Rotor shaft of a 3,000 rpm servo motor. Positions in mm rearward from the motor's mounting face:

- Coupling: 22 h6 from -58 to -18, key 6 x 6 x 25, M5 thread in the end.
- Seal lip for a 30 mm shaft, seal from -4 to 1.
- Front bearing, 30 bore, 3 to 19; it fixes the shaft both ways, with a 1.5 mm circlip in front.
- Front balance ring, 37.96 bore, 22.5 to 25.5, fitted from the front.
- Rotor core, 34 bore, 25.5 to 75.5, with a tab 5.94 wide and 1.7 high; behind it a ring of 33.96 bore, 3 thick.
- Brake hub, 26 bore, 93.5 to 104.5, shrunk on.
- Rear bearing, 17 bore, 142.5 to 154.5.
- Encoder hub, 10 bore, held by a central M4 screw; shaft ends at 162.
- Loads: 23.3 N m; 686 N across at -38; 343 N along, either way.
- 20,000 a year.

Everything from the core back goes on from the tail, so the diameters fall that way: 38 at the collar, then 34, 30, 26, 22, 17 and 10. Each piece passes the seats behind its own without scraping them. The collar stops the front bearing and also carries the front ring.

Stress is low. At the output shoulder, 686 N x 20 mm gives 13 MPa in bending, and 23.3 N m gives 11 MPa in torsion. Plain C45 is strong enough, turned from both ends, with the keyways milled and the seats ground.

It is too soft under the seal, though. At 3,000 rpm the lip runs at 4.7 m/s, and above 4 m/s it needs a track of 55 HRC; plain C45 has under 20, and the lip would wear a groove in it. So the track under the lip is induction hardened to at least 55 HRC, 0.5 deep, and then plunge ground, so that no spiral is left to pump past the lip.

Grinding needs two more things. Both ends have a 60° centre cone, 7 across at the M5 thread and 6 across at the M4, because the seats are ground true to each other between centres, and a plain tapped hole would give a centre only an edge to bear on. The core's seat has a relief against the collar, 1 wide and 0.3 deep, because the wheel leaves a radius there and the core's bore has a square edge, which that radius would hold off the collar.

The bearing seats are 0.012 mm over size, a light press. Core, rings and brake hub get seats 0.04 over nominal. The seal's track is 29.95, just under the bearing's bore, so the bearing passes over it unharmed. A cone leads the lip up from 28 mm. The circlip groove is 28.6 across and 1.6 wide. The core's keyway is 1.9 deep, clear of the 1.7 tab.

CAD program (CadQuery, mm):

```python
"""Shaft."""

import cadquery as cq
from math import radians, tan

LEAD_IN = 0.5
TIGHT = 0.04  # interference of a press fit, on the shaft's diameter
TIP, OUTPUT_D, OUTPUT_L, SHOULDER_D = -58, 21.99, 40, 28
KEY_W, KEY_L, KEYWAY_DEPTH, KEY_Z, END_THREAD = 6, 25, 3.5, -43.5, 12
SEAL_W = 5
SEAL_BACK = 1
TRACK_D = 29.95  # under the seal's whole width, and clear of the bearing that passes over it; induction hardened to 55 HRC at least, 0.5 deep, then plunge ground
FRONT_BEARING, FRONT_BEARING_Z = (30, 62, 16, 40), 3  # 6206: bore, outside, width, inner ring
REAR_BEARING, REAR_BEARING_Z = (17, 40, 12, 24.5), 142.5  # 6203: bore, outside, width, inner ring
BEARING_TIGHT = 0.012
CLIP_GROOVE_D, CLIP_GROOVE_W, CLIP_T = 28.6, 1.6, 1.5  # DIN 471; the ring is picked by thickness to lie tight against the bearing
COLLAR_D, CORE_SEAT_D, WAIST_D, HUB_SEAT_D, TAIL_D = 38, 34, 30, 26, 22
RETAINER_Z = FRONT_BEARING_Z + FRONT_BEARING[2]
SHEET = 0.5
SHEETS = 100
CORE_FRONT = 25.5
CORE_L = SHEET * SHEETS
CORE_REAR = CORE_FRONT + CORE_L
RELIEF_W, RELIEF_DEPTH = 1, 0.3  # in the core's seat, against the collar
TAB_DEPTH = 1.7
BALANCE_T = 3
HUB_Z = 93.5
HUB_L = 11
STUB_D = 10
STUB_END = 162
STUB_PLAY = 0.01
TIP_CENTRE_D, STUB_CENTRE_D = 7, 6  # mouths of the 60 degree centres
PITCH = {3: 0.5, 4: 0.7, 5: 0.8, 6: 1}


def lean(depth, angle):
    return depth * tan(radians(angle))


def turned(*points):
    """A round piece about the z axis, from half its section as (radius, z)."""
    return cq.Workplane("XZ").polyline(points).close().revolve(360, (0, 0, 0), (0, 1, 0))


def tapped(d, thread):
    """A blind tapped hole down from z = 0: the thread at its major diameter, the tap drill's run-out and its point."""
    core, depth = (d - PITCH[d]) / 2, thread + 2 * PITCH[d]
    return turned((0, 0), (d / 2, 0), (d / 2, -thread), (core, -thread), (core, -depth), (0, -depth - lean(core, 20)))


CLIP_Z = FRONT_BEARING_Z - CLIP_T
ROTOR_KEYWAY, ROTOR_KEYWAY_DEPTH, STUB_THREAD = (CORE_FRONT, CORE_REAR + 6), TAB_DEPTH + 0.2, 11


def shaft_steps():
    """Each step of the shaft from its tip: (diameter, z at its rear end)."""
    return [(OUTPUT_D, TIP + OUTPUT_L), (SHOULDER_D, SEAL_BACK - SEAL_W), (TRACK_D, CLIP_Z + 1), (FRONT_BEARING[0] + BEARING_TIGHT, RETAINER_Z),
            (COLLAR_D + TIGHT, CORE_FRONT), (CORE_SEAT_D + TIGHT, CORE_REAR + BALANCE_T + 1), (WAIST_D, HUB_Z), (HUB_SEAT_D + TIGHT, HUB_Z + HUB_L + 1),
            (TAIL_D, REAR_BEARING_Z), (REAR_BEARING[0] + BEARING_TIGHT, REAR_BEARING_Z + REAR_BEARING[2] + 0.5), (STUB_D - STUB_PLAY, STUB_END)]


def shaft_profile():
    """The outside from tip to tail, with a lead-in on each outer corner; the seal's lip climbs to its track on a cone."""
    steps = shaft_steps()
    points = [(steps[0][0] / 2 - 1, TIP), (steps[0][0] / 2, TIP + 1)]
    for (d, z), (after, _) in zip(steps, [*steps[1:], (0, 0)]):
        edge = min(LEAD_IN, abs(d - after) / 2 - 0.22)
        if 0 < after - d < 2:
            points += [(d / 2, z - (after - d)), (after / 2, z)]
        elif after > d:
            points += [(d / 2, z), (after / 2 - edge, z), (after / 2, z + edge)]
        else:
            points += [(d / 2, z - edge), (d / 2 - edge, z)] + [(after / 2, z)] * (after > 0)
    return points


shaft = turned((0, TIP), *shaft_profile(), (0, STUB_END))
shaft = shaft.cut(turned((CLIP_GROOVE_D / 2, CLIP_Z), (20, CLIP_Z), (20, CLIP_Z + CLIP_GROOVE_W), (CLIP_GROOVE_D / 2, CLIP_Z + CLIP_GROOVE_W)))

# Relief for the wheel that grinds the core's seat
relief = (CORE_SEAT_D + TIGHT) / 2 - RELIEF_DEPTH
shaft = shaft.cut(turned((relief, CORE_FRONT), (20, CORE_FRONT), (20, CORE_FRONT + RELIEF_W), (relief, CORE_FRONT + RELIEF_W)))

keyway = cq.Workplane("ZX", origin=(0, OUTPUT_D / 2 - KEYWAY_DEPTH, KEY_Z)).slot2D(KEY_L, KEY_W).extrude(5)
shaft = shaft.cut(keyway)

# Keyway for the tabs of the rotor laminations
rotor_keyway = (
    cq.Workplane("ZX", origin=(0, CORE_SEAT_D / 2 - ROTOR_KEYWAY_DEPTH, sum(ROTOR_KEYWAY) / 2))
    .slot2D(ROTOR_KEYWAY[1] - ROTOR_KEYWAY[0] + KEY_W, KEY_W)
    .extrude(5)
)
shaft = shaft.cut(rotor_keyway)

shaft = shaft.cut(tapped(5, END_THREAD).rotate((0, 0, 0), (1, 0, 0), 180).translate((0, 0, TIP)))
shaft = shaft.cut(tapped(4, STUB_THREAD).translate((0, 0, STUB_END)))

# Centres for grinding, in the mouths of the threads
shaft = shaft.cut(turned((0, TIP), (TIP_CENTRE_D / 2, TIP), (0, TIP + lean(TIP_CENTRE_D / 2, 60))))
shaft = shaft.cut(turned((0, STUB_END), (STUB_CENTRE_D / 2, STUB_END), (0, STUB_END - lean(STUB_CENTRE_D / 2, 60))))

result = shaft
```
